The dust bin of a robot vacuum opens at the top for emptying. This part closes it, holds the filters and leads clean air out.

- Datum: x from the centreline, y back from the bin's front, z up from its rim.
- Bin: 220 mm wide, 14 mm front chamfers, rear arc of 171 mm radius centred at y -67.5, walls 1.8 mm. A foam seal needs 1 mm.
- Hinge pins: 2 mm, at y 0, z 0.5, x ±100 to ±108.
- Barbs in 2.4 mm deep recesses of the flanks: 6.6 mm wide, at y 46.5, z -18, reaching x ±109.2.
- Filter pack: 120 × 46 mm, centred at y 43.5. Its filter medium ends 16.5 mm above its base, its grips at 25.1 mm.
- Filter lid: 1.6 mm thick, from y 17 to 70, on a 1 mm foam seal; 3 mm hinge pins at x -66, z 12.6, 3 mm long, with flats 2.6 mm apart that let them in and out when the lid stands 120° open; opens to 150°; catches on a 2 mm pin at x 68.4, z 2.
- Suction duct ahead: 60 mm wide, z 5.2 to 12.8, 2,200 Pa.
- Bin latch hook: 14 mm wide, at y 94.5 to 98.5, through the top.
- Bin latch under the hook: 34 mm wide, at y 96.5 to 98.5, up to z 12.2, in a 35 mm wide chute of the bin that starts at y 88. Its button, 29 mm wide, passes through the rear wall up to z 7.
- Ceiling: z 15.
- 50,000 a year.

The filter pack is taller than the space above the rim, so it hangs in a well that reaches down into the bin. The well is 120.6 × 46.6 mm at its mouth, with a 114 × 40 mm window in its floor for dusty air. Clean air leaves through a channel, 58 × 5.5 mm, that starts above the filter medium and ends at the duct.

Polycarbonate is tough enough for clasps that flex at every emptying. Each clasp is a loop, 1.8 mm thick at its root and 1.3 mm near its end, that springs 0.8 mm over its barb 19 mm below the root. The strain is about 3 × 1.8 × 0.8 / (2 × 19²) = 0.6 %.

Two lugs turn on the hinge pins. A lip drops inside the bin's walls and keeps the top in line, and the rim above it presses on the foam.

The pocket for the lid's catch pin and the latch's slot are moulded in. Slides form the channel and the pin holes. The lid's hinge slots are 2.7 mm wide at the mouth and 3.2 mm below it, so a straight core would lock in them: each needs a small core that first slides just over 3 mm inward, into the lid's recess.

The part in CadQuery (millimetres):

```python
"""Bin top. The brief's datum, at the bin's front and rim, lies at y 67.5, z 46 here."""

import math
import cadquery as cq

DRAFT = 0.6
BODY_R = 171
DUCT_X = 30
DUCT_Z = (50, 60)
BIN_X = 110
BIN_Y = 67.5
BIN_Z = (15.7, 60.5)
BIN_SEAM = 47
BIN_WALL = 1.8
BIN_CORNER = 14
FILTER_X, FILTER_Y, FILTER_Z, LID_T = 60, (88, 134), 33.5, 1.6
HINGE_X = -66
HINGE_Z = 58.6
HINGE_D = 3
LID_OPEN = 150
LID_RIM = 3.5
LID_END = 67.2
LID_SEAL_T = 1
KEEPER_Z = 48
KEEPER_D = 2
KEEPER_L = 20
LATCH_Y = 164
LATCH_W = 34
BUTTON_W = 29
BUTTON_Z = (35, 53)
BIN_RIM = BIN_SEAM - 1
TOP_HINGE, KNUCKLE_R, KNUCKLES_X, TOP_PIN = (BIN_Y, BIN_SEAM - 0.5), 2.3, ((99.3, 103), (103.15, 108.2)), (2, 8)
CLASP_Y = 114
CLASP_W = 16
CLASP_WINDOW = 8.6
CLASP_T = 1.3
CLASP_DEEP = 2.4
CLASP_Z = 28
HOOK_X = 7


def polar(r, angle, about=(0, 0)):
    return about[0] + r * math.cos(math.radians(angle)), about[1] + r * math.sin(math.radians(angle))


def rounded(w, l, r=0):
    sketch = cq.Sketch().rect(w, l)
    return sketch.vertices().fillet(r) if r else sketch


def block(x0, x1, y0, y1, start, end, r=0, draft=DRAFT):
    """A block drawn from start to end in z and leaning in by the draft, or out if it is negative. Walls to 3 mm go without."""
    if abs(end - start) <= 3:
        draft = 0
    if draft < 0:
        grow = abs(end - start) * math.tan(math.radians(-draft))
        return block(x0 - grow, x1 + grow, y0 - grow, y1 + grow, end, start, r, -draft)
    return (
        cq.Workplane("XY", origin=((x0 + x1) / 2, (y0 + y1) / 2, start))
        .placeSketch(rounded(x1 - x0, y1 - y0, r))
        .extrude(end - start, taper=draft)
    )


def drum(r, start, end):
    draft = DRAFT if abs(end - start) > 3 else 0
    return cq.Workplane("XY", origin=(0, 0, start)).circle(r).extrude(end - start, taper=draft)


def bin_block(t, start, end):
    """The bin's outline, set in by t, drawn from start to end."""
    x, y = BIN_X - t, BIN_Y + t
    cut = BIN_CORNER - 0.6 * t
    draft = DRAFT if abs(end - start) > 3 else 0
    deep, half = CLASP_DEEP + 3 + t, (CLASP_W + 7) / 2 + t
    recess = block(BIN_X + 3 - deep, BIN_X + 3 + deep, CLASP_Y - half, CLASP_Y + half, start, end, draft=-DRAFT)
    return (
        cq.Workplane("XY", origin=(0, 0, start))
        .polyline([(-x, 180), (-x, y + cut), (cut - x, y), (x - cut, y), (x, y + cut), (x, 180)])
        .close()
        .extrude(end - start, taper=draft)
        .intersect(drum(BODY_R - t, start, end))
        .cut(recess)
        .cut(recess.mirror("YZ"))
    )


def latch_chute(t, start, end, draft=DRAFT):
    x = LATCH_W / 2 + 0.5 + t
    return block(-x, x, LATCH_Y - 8.5 - t, 180, start, end, draft=draft)


def filter_block(more, r, start, end):
    return block(-FILTER_X - more, FILTER_X + more, FILTER_Y[0] - more, FILTER_Y[1] + more, start, end, r)


CLASP_X = BIN_X - 0.3 - CLASP_T
FILTER_MID = sum(FILTER_Y) / 2
LID_Z = BIN_Z[1] - LID_T
KEEPER_X = LID_END + KEEPER_D / 2 + 0.2

top, (sill, lintel), land = BIN_Z[1], (DUCT_Z[0] + 1.7, DUCT_Z[1] - 2.8), LID_Z - 0.7 * LID_SEAL_T
front, rear, hinge = FILTER_Y[0] - LID_RIM, FILTER_Y[1] + LID_RIM, (HINGE_X, HINGE_Z)

part = bin_block(0, BIN_SEAM, top)

# Lugs of its hinge, two spring clasps, and a lip that enters the bin
y, z = TOP_HINGE
lug = (
    cq.Workplane("YZ")
    .polyline([(y - 1.4, z + 1), (y + 1, BIN_SEAM), (y + 8, BIN_SEAM), (y + 8, z + 9)])
    .close()
    .extrude(120)
    .union(cq.Workplane("YZ").center(y, z).circle(KNUCKLE_R).extrude(120))
    .intersect(block(*KNUCKLES_X[0], 50, 100, z - KNUCKLE_R - 0.1, top, draft=0.5))
)
part = part.union(lug).union(lug.mirror("YZ"))

inner, outer, tip = CLASP_X, CLASP_X + CLASP_T, CLASP_Z - 5
clasp = (
    cq.Workplane("XZ", origin=(0, CLASP_Y + 9, 0))
    .polyline(
        [
            (inner - 2, BIN_SEAM),
            (inner - 0.25, BIN_SEAM),
            (inner, tip + 2),
            (inner + 0.6, tip),
            (outer - 0.05, tip),
            (outer + 0.22, BIN_SEAM),
            (outer + 0.1, BIN_SEAM + 2),
            (inner - 2, BIN_SEAM + 2.6),
        ]
    )
    .close()
    .extrude(18)
    .intersect(block(BIN_X - 10, BIN_X + 10, CLASP_Y - CLASP_W / 2, CLASP_Y + CLASP_W / 2, BIN_SEAM + 3, tip - 1))
    .cut(
        block(
            BIN_X - 10, BIN_X + 10, CLASP_Y - CLASP_WINDOW / 2, CLASP_Y + CLASP_WINDOW / 2, CLASP_Z - 0.05, top, draft=-DRAFT
        )
    )
)
part = part.union(clasp).union(clasp.mirror("YZ"))

lip = (BIN_SEAM, BIN_RIM - 1.2)
part = part.union(bin_block(BIN_WALL + 0.15, *lip).cut(latch_chute(BIN_WALL + 0.3, *lip)))
inside = (BIN_RIM - 1.2, top - BIN_WALL)
part = part.cut(bin_block(BIN_WALL + 1.2, *inside).cut(latch_chute(BIN_WALL + 1.3, *inside, draft=-DRAFT)))
chute = (BIN_SEAM, top - BIN_WALL)
part = part.cut(latch_chute(0, *chute).intersect(drum(BODY_R - BIN_WALL - 0.6, *chute)))

# Filter well; the lid's rebate, hinge and catch pocket; the clean-air channel
part = (
    part.union(filter_block(BIN_WALL + 0.3, 5, top - 1, FILTER_Z - 1.5))
    .union(block(HINGE_X - 10.5, LID_END + 2, front - 2.3, rear + 2.3, top - 1, land - 1.6, 3))
    .union(block(HINGE_X - 6, -FILTER_X - 1, front - 5, rear + 5, top - 1, HINGE_Z - 3.8, 1))
    .union(
        block(
            FILTER_X + 1,
            LID_END + 11.6,
            FILTER_MID - KEEPER_L / 2 - 2.2,
            FILTER_MID + KEEPER_L / 2 + 2.2,
            top - 1,
            KEEPER_Z - 2.6,
            2,
        )
    )
    .union(block(FILTER_X + 1, LID_END + 11.3, FILTER_MID - 8.2, FILTER_MID + 8.2, KEEPER_Z - 2.6, KEEPER_Z - 6, 2))
    .union(block(-DUCT_X - 1, DUCT_X + 1, BIN_Y + 1, FILTER_Y[0] - 1, top - 1, sill - 1.7))
    .cut(filter_block(0.3, 3, top, FILTER_Z))
    .cut(filter_block(-3, 2, FILTER_Z + 0.5, FILTER_Z - 2))
    .cut(block(HINGE_X - 2.3, LID_END + 0.3, front - 0.4, rear + 0.4, top, land))
    .cut(block(HINGE_X - 2.2, HINGE_X + 2.4, front - 0.3, rear + 0.3, land, HINGE_Z - 2.2))
)

foot = polar(top - HINGE_Z + 0.02, LID_OPEN + 90, hinge)
stop = (
    cq.Workplane("XZ", origin=(0, rear + 0.35, 0))
    .polyline([foot, (HINGE_X, foot[1]), (HINGE_X, top + 1), polar(8, LID_OPEN, foot)])
    .close()
    .extrude(rear - front + 0.7)
)
pin = cq.Workplane("XZ", origin=(HINGE_X, rear + 3.3, HINGE_Z)).circle(HINGE_D / 2 + 0.1).extrude(rear - front + 6.6)
pin_slot = (
    cq.Workplane("XZ", origin=(HINGE_X, rear + 3.3, (HINGE_Z + top + 1) / 2))
    .rect(2.7, top + 1 - HINGE_Z)
    .extrude(rear - front + 6.6)
)
part = part.cut(stop).cut(pin).cut(pin_slot)

part = part.cut(
    block(
        FILTER_X + 3.8,
        LID_END + 9.8,
        FILTER_MID - KEEPER_L / 2 - 0.4,
        FILTER_MID + KEEPER_L / 2 + 0.4,
        top,
        KEEPER_Z + 1,
        1,
    )
).cut(block(FILTER_X + 4, LID_END + 9.6, FILTER_MID - 6.5, FILTER_MID + 6.5, KEEPER_Z + 1, KEEPER_Z - 4.4, 1))
r = KEEPER_D / 2 + 0.05
keeper = (
    cq.Workplane("XZ", origin=(KEEPER_X, FILTER_MID + KEEPER_L / 2 + 0.2, KEEPER_Z))
    .moveTo(-r, 2)
    .lineTo(-r, 0)
    .threePointArc((0, -r), (r, 0))
    .lineTo(r, 2)
    .close()
    .extrude(KEEPER_L + 0.4)
)
channel = (
    cq.Workplane("XZ", origin=(0, BIN_Y - 1, (sill + lintel) / 2))
    .placeSketch(rounded(2 * DUCT_X - 2, lintel - sill, 1))
    .extrude(-(FILTER_Y[0] - BIN_Y + 2), taper=DRAFT)
)
button = (
    cq.Workplane("XZ", origin=(0, 180, (40 + BUTTON_Z[1]) / 2))
    .placeSketch(rounded(BUTTON_W + 0.6, BUTTON_Z[1] - 40, 3))
    .extrude(180 - LATCH_Y - 2.5)
)
part = part.cut(keeper).cut(channel).cut(button)
part = part.cut(block(-HOOK_X - 0.3, HOOK_X + 0.3, LATCH_Y - 2.3, LATCH_Y + 3, top - 3, top))

top_pin = (
    cq.Workplane("YZ", origin=(KNUCKLES_X[0][0] - 0.5, *TOP_HINGE))
    .circle((TOP_PIN[0] + 0.1) / 2)
    .extrude(BIN_X - KNUCKLES_X[0][0] + 0.5)
)
part = part.cut(top_pin).cut(top_pin.mirror("YZ"))

result = part
```
